This part carries a sander's 102 x 114 x 6 mm foam pad round a 1.6 mm circle 13,000 times a minute, so it must be light, and it leads dust from the pad's eight 9 mm holes (a 35.5 x 42 mm grid without its middle) to a fan inlet of 49 mm above the centre. Heights from its underside and x, y from its centre: a 28 x 8 mm ball bearing at 4.5 to 12.5 mm, held by a 28 x 1.2 circlip and loaded with 200 N turning and 150 N down; four 10 mm rubber posts at ±31.5, ±30, ending 7.1 mm up; a counterweight sweeping radius 17 to 22 mm down to 8.2 mm; and the housing at 13 mm. At front and rear a 2.5 mm wire turns about x ±37.5, 7.5 mm up, presses paper at x ±46.5, 3 mm up, with up to 70 N, and needs bearings and a latch for its lever along the side; a steel retainer, 8 mm wide and 1.5 mm thick, holds each wire down, on a 3.9 x 9.5 tapping screw at (-32.3, -50.3) and (32.3, 50.3), 8.8 mm up; 100,000 a year.

Every gram here has to be balanced, so the plate is PA6-GF30, 3 mm thick, stiffened by its own dust ducts. Eight tunnels, 6 mm wide and 5.4 mm high, run from the holes to the middle; they are narrow so that the foam bridges them. Two rims stop 1 mm under the housing.

The clamp wires try to twist the edges, so 2 mm spokes, ties and a brace tie each wire's pivot to the hub. Eye, pivot, catch and hook are moulded on, with windows beneath eye and hook so that the mould needs no slides. A 0.7 mm bead kinks the paper in front of the wire.

The bearing goes in from below against a shoulder. Moulding alone would leave a tapered bore, so the 27.9 mm seat and the circlip groove are cut afterwards in one set-up. Under 150 N the circlip bears on about 58 mm² of the groove: 2.6 MPa.

CAD program (FreeCAD, mm):

```python
"""Plate. z = 0 is the foot of the paper punch on which the sander stands, 8.5 mm below the plate's underside; the front is toward -x."""

import math
import FreeCAD as App
import Part
from FreeCAD import Vector

DRAFT = 0.6  # degrees, on ribs and bosses
PILOTS = {2.9: 2.6, 3.9: 3.4}  # mouths of the cored holes for tapping screws in glass-filled nylon
PAD_L, PAD_W, PAD_T = 102, 114, 6
PUNCH_T = 2.5
DUST_HOLE_D = 9
DUST_HOLES = [(35.5 * i, 42 * j) for i in (-1, 0, 1) for j in (-1, 0, 1) if i or j]
PLATE_Z = PUNCH_T + PAD_T
PLATE_T = 3
DECK = PLATE_Z + PLATE_T
TUNNEL_W, TUNNEL_H, TUNNEL_T, TUNNEL_SHORT, DIMPLE_H = 6, 5.4, 1.7, 3.5, 2
TUNNEL_TOP = PLATE_Z + TUNNEL_H + TUNNEL_T
RIMS, RIM_T, RUNNING_GAP = (25.3, 31), 1.8, 1  # two rims run clear under the housing, on the fan's suction side
POST_D, POST_X, POST_Y, SOCKET_H = 10, 31.5, 30, 4
POSTS = [(POST_X * i, POST_Y * j) for i in (-1, 1) for j in (-1, 1)]
GROOVE_D = 29.4
GROOVE_W = 1.3
WIRE_D, WIRE_R, WIRE_Z = 2.5, 5.2, 16
PIVOT = (-32.3, -50.3)
PIVOT_D, PIVOT_TOP = 7.8, WIRE_Z + WIRE_D / 2 + 0.05
JOURNAL_X = PIVOT[0] - WIRE_R
BEAD_X, BEAD_H, STOP_X = (-50, -49.2, -48.4, -46.8), 0.7, -40.3  # the paper is kinked over a bead, and pushed in up to the stops
RISER_X = 26
CATCH_X, CATCH_TOP, CATCH_T, HOOK, CATCH_W = 15, 18.9, 2.1, 1, 4.6
RIB_T, TIE_X, TIE_Y, SPOKES = 2, -36, 25, (-22, 22, 67, 113)  # ribs keep the plate flat under the clamps; spokes in degrees from the front
RETAINER_W = 8
BEARINGS = {"6001": (12, 28, 8, 17.1), "608": (8, 22, 7, 12.5), "626": (6, 19, 6, 10.2)}
PAD_BEARING_Z = 13
PAD_SEAT_D, PAD_SEAT_TOP = 27.9, PAD_BEARING_Z + BEARINGS["6001"][2]
SKIRT_Z = 21.5


def tan(degrees):
    return math.tan(math.radians(degrees))


def block(x0, x1, y0, y1, z0, z1):
    return Part.makeBox(x1 - x0, y1 - y0, z1 - z0, Vector(x0, y0, z0))


def prism(points, run):
    """The polygon through the points, extruded along run."""
    return Part.Face(Part.makePolygon(points + points[:1])).extrude(run)


def rod(d, z0, z1, draft=0, at=(0, 0), sweep=360):
    """A round of diameter d at z0, which narrows toward z1 by the draft."""
    height, base, way = abs(z1 - z0), Vector(at[0], at[1], z0), Vector(0, 0, z1 - z0)
    if draft:
        return Part.makeCone(d / 2, d / 2 - height * tan(draft), height, base, way, sweep)
    return Part.makeCylinder(d / 2, height, base, way, sweep)


def slot(a, b, width, z0, z1, draft=DRAFT):
    """An upright slot whose ends are centred on a and b."""
    run = b - a
    angle = math.degrees(math.atan2(run.y, run.x))
    side = Vector(-run.y, run.x, 0).normalize()
    low, high = side * (width / 2), side * (width / 2 - (z1 - z0) * tan(draft))
    foot, top = Vector(0, 0, z0), Vector(0, 0, z1)
    part = prism([a - low + foot, a + low + foot, a + high + top, a - high + top], run)
    for at, turn in ((a, angle + 90), (b, angle - 90)):
        end = rod(width, z0, z1, draft, (at.x, at.y), 180)
        part = part.fuse(end.rotated(at, Vector(0, 0, 1), turn))
    return part.removeSplitter()


def join(parts):
    whole = parts[0]
    for part in parts[1:]:
        whole = whole.fuse(part)
    return whole.removeSplitter()


def both_ends(part):
    """The part, and the same again at the plate's other end."""
    return part.fuse(part.rotated(Vector(0, 0, 0), Vector(0, 0, 1), 180))


EDGE_Y = PAD_W / 2
CATCH_Y = CATCH_T - EDGE_Y
EYE_X, EYE_Y = (JOURNAL_X - 1.45, JOURNAL_X + 1.45), (50, 51.6)
HOOK_X = (CATCH_X + 2.5, CATCH_X + 6)


def dust_ways():
    """The corners of each tunnel; those from the corner holes pass under the posts."""
    ways = []
    for x, y in DUST_HOLES:
        way = [Vector(0, 0, 0)]
        if x and y:
            way.append(Vector(math.copysign(POST_X, x), math.copysign(POST_Y, y), 0))
        ways.append(way + [Vector(x, y, 0)])
    return ways


def tunnels(wall=0):
    """The room in the tunnels, or their outside."""
    parts = []
    for *corners, hole in dust_ways():
        corners.append(hole - (hole - corners[-1]).normalize() * TUNNEL_SHORT)
        for a, b in zip(corners, corners[1:]):
            parts.append(slot(a, b, TUNNEL_W + 2 * wall, PLATE_Z, PLATE_Z + TUNNEL_H + wall))
    return join(parts)


def plate_hollows():
    # What is open from below: tunnels, dimples over the dust holes and the windows under eyes and hooks, all shaped by the core, and the bearing's bore as cut after moulding
    part = tunnels().cut(rod(PAD_SEAT_D + 5, PLATE_Z, TUNNEL_TOP, -DRAFT))
    for at in DUST_HOLES:
        part = part.fuse(rod(DUST_HOLE_D, PLATE_Z, PLATE_Z + DIMPLE_H, 1, at))
    part = part.fuse(rod(PAD_SEAT_D, PLATE_Z, PAD_SEAT_TOP))
    part = part.fuse(rod(PAD_SEAT_D + 1, PLATE_Z, PLATE_Z + 2, 25))
    part = part.fuse(both_ends(block(*EYE_X, EYE_Y[1], -CATCH_Y, PLATE_Z, PIVOT_TOP)))
    return part.fuse(both_ends(block(*HOOK_X, CATCH_Y, CATCH_Y + HOOK + 0.5, PLATE_Z, PIVOT_TOP)))


def pad_of(x0, x1, y0, y1, top):
    """A drafted block on the plate's deck."""
    inset = (top - DECK) * tan(DRAFT)
    # a wedge narrows along its y, so it is made lying down and then stood up
    wedge = Part.makeWedge(
        x0, DECK, -y1, -y1 + inset, x0 + inset,
        x1, top, -y0, -y0 - inset, x1 - inset,
    )
    return wedge.rotated(Vector(0, 0, 0), Vector(1, 0, 0), 90)


def clamp_seats():
    """What one clamp wire needs on the deck."""
    under = WIRE_Z - WIRE_D / 2
    # cheek that keeps the wire in its eye
    part = pad_of(STOP_X, JOURNAL_X + 2, -EDGE_Y, CATCH_Y, PIVOT_TOP)
    part = part.cut(rod(2 * WIRE_R + WIRE_D + 0.8, DECK, PIVOT_TOP, -DRAFT, PIVOT))
    # bead
    bead = prism(
        [Vector(x, 5 - EDGE_Y, z) for x, z in zip(BEAD_X, (DECK, DECK + BEAD_H, DECK + BEAD_H, DECK))],
        Vector(0, 2 * (EDGE_Y - 5), 0),
    )
    part = part.fuse(bead)
    # ramps at the corners
    for y in (-EDGE_Y, -CATCH_Y):
        ramp = prism(
            [Vector(BEAD_X[0], y, DECK), Vector(STOP_X + 0.5, y, DECK), Vector(STOP_X + 0.5, y, DECK + 2.2)],
            Vector(0, CATCH_T, 0),
        )
        part = part.fuse(ramp)
    part = part.fuse(rod(PIVOT_D, DECK, PIVOT_TOP, DRAFT, PIVOT))
    # seat under the retainer
    part = part.fuse(pad_of(EYE_X[0], PIVOT[0], PIVOT[1], PIVOT[1] + 2.5, under - 0.1))
    # eye
    part = part.fuse(pad_of(STOP_X, JOURNAL_X + 4, EYE_Y[0], -CATCH_Y + 1, CATCH_TOP))
    part = part.cut(block(*EYE_X, EYE_Y[0] - 1, EYE_Y[1], under - 0.1, CATCH_TOP))
    # the catch: two walls, with the lever's seat between them
    part = part.fuse(pad_of(CATCH_X, -STOP_X, -EDGE_Y, CATCH_Y, CATCH_TOP))
    part = part.fuse(pad_of(CATCH_X, RISER_X + 2, CATCH_Y + CATCH_W, CATCH_Y + CATCH_W + 1.8, CATCH_TOP))
    part = part.fuse(pad_of(CATCH_X + 0.2, CATCH_X + 2.2, CATCH_Y - 1, CATCH_Y + CATCH_W + 1, under))
    # hook, with a lead-in on top
    hook = prism(
        [
            Vector(HOOK_X[0], CATCH_Y - 1, PIVOT_TOP),
            Vector(HOOK_X[0], CATCH_Y + HOOK, PIVOT_TOP),
            Vector(HOOK_X[0], CATCH_Y + HOOK, PIVOT_TOP + 0.5),
            Vector(HOOK_X[0], CATCH_Y - 0.1, CATCH_TOP),
            Vector(HOOK_X[0], CATCH_Y - 1, CATCH_TOP),
        ],
        Vector(HOOK_X[1] - HOOK_X[0], 0, 0),
    )
    return part.fuse(hook)


def clamp_ribs():
    # Against one clamp's twist: spokes, low under the counterweight; a tie between two sockets; and a brace to the pivot
    top, tie = SKIRT_Z - RUNNING_GAP, (Vector(TIE_X, -TIE_Y, 0), Vector(TIE_X, TIE_Y, 0))
    pivot = Vector(PIVOT[0], PIVOT[1], 0)
    ways = [Vector(-math.cos(math.radians(angle)), -math.sin(math.radians(angle)), 0) for angle in SPOKES]
    feet = [way * (RIMS[0] + RIM_T) for way in ways]
    brace = (feet[2] - pivot).normalize()
    ribs = [(way * (PAD_SEAT_D / 2 + 2), foot, TUNNEL_TOP) for way, foot in zip(ways, feet)]
    ribs += [(*tie, top), *((foot, way * (TIE_X / way.x), top) for way, foot in zip(ways[:2], feet))]
    ribs += [(pivot, feet[2], PIVOT_TOP), (pivot + brace * RETAINER_W, feet[2], top)]
    return join([slot(a, b, RIB_T, DECK, z) for a, b, z in ribs])


def make_plate():
    # the side's edge is bevelled where the open lever hangs past it
    relief = prism(
        [
            Vector(JOURNAL_X + 2, -EDGE_Y, PLATE_Z + 1.1),
            Vector(JOURNAL_X + 2, CATCH_Y + 0.4, DECK),
            Vector(JOURNAL_X + 2, -EDGE_Y, DECK),
        ],
        Vector(CATCH_X - JOURNAL_X - 2, 0, 0),
    )
    part = block(-PAD_L / 2, PAD_L / 2, -EDGE_Y, EDGE_Y, PLATE_Z, DECK)
    ends = [e for e in part.Edges if e.BoundBox.ZMin > DECK - 0.1 and e.BoundBox.XLength < 0.1]
    part = part.makeChamfer(0.8, ends)
    part = part.cut(both_ends(relief))
    part = part.fuse(both_ends(clamp_seats()))
    # Rims and hub
    for r in RIMS[::-1]:
        part = part.fuse(rod(2 * (r + RIM_T), DECK, SKIRT_Z - RUNNING_GAP, 1))
        part = part.cut(rod(2 * r, DECK, SKIRT_Z, -1))
    part = part.fuse(rod(PAD_SEAT_D + 5.5, DECK, PAD_SEAT_TOP + 2, 1))
    part = part.cut(rod(22, PAD_SEAT_TOP, PAD_SEAT_TOP + 2))
    part = part.fuse(tunnels(TUNNEL_T))  # their ends stand out a little under the skirt
    for at in DUST_HOLES:  # a low dome over each dimple, up which the paper rides
        part = part.fuse(rod(DUST_HOLE_D + 4, DECK, PLATE_Z + DIMPLE_H + TUNNEL_T, 70, at))
    for x, y in POSTS:
        part = part.fuse(rod(POST_D + 4, DECK, TUNNEL_TOP + SOCKET_H, 1, (x, y)))
        side = math.copysign(1, x)
        part = part.fuse(pad_of(*sorted((x + side * 6, -side * STOP_X)), y - 1, y + 1, TUNNEL_TOP + 2))  # paper stop
        part = part.cut(rod(POST_D - 0.1, TUNNEL_TOP, TUNNEL_TOP + SOCKET_H, -1.5, (x, y)))
    part = part.fuse(both_ends(clamp_ribs()))
    part = part.cut(both_ends(rod(PILOTS[3.9], PIVOT_TOP, PLATE_Z, DRAFT, PIVOT)))
    for way in dust_ways():  # between hub and rim the tunnels open toward the fan
        out = Vector(way[1]).normalize()
        part = part.cut(slot(out * 19.9, out * 22.3, TUNNEL_W - 0.6, TUNNEL_TOP - TUNNEL_T, TUNNEL_TOP, 0))
    part = part.cut(plate_hollows())
    part = part.cut(rod(GROOVE_D, PAD_BEARING_Z - GROOVE_W, PAD_BEARING_Z))
    return part.removeSplitter()


result = make_plate()
Part.show(result)
```
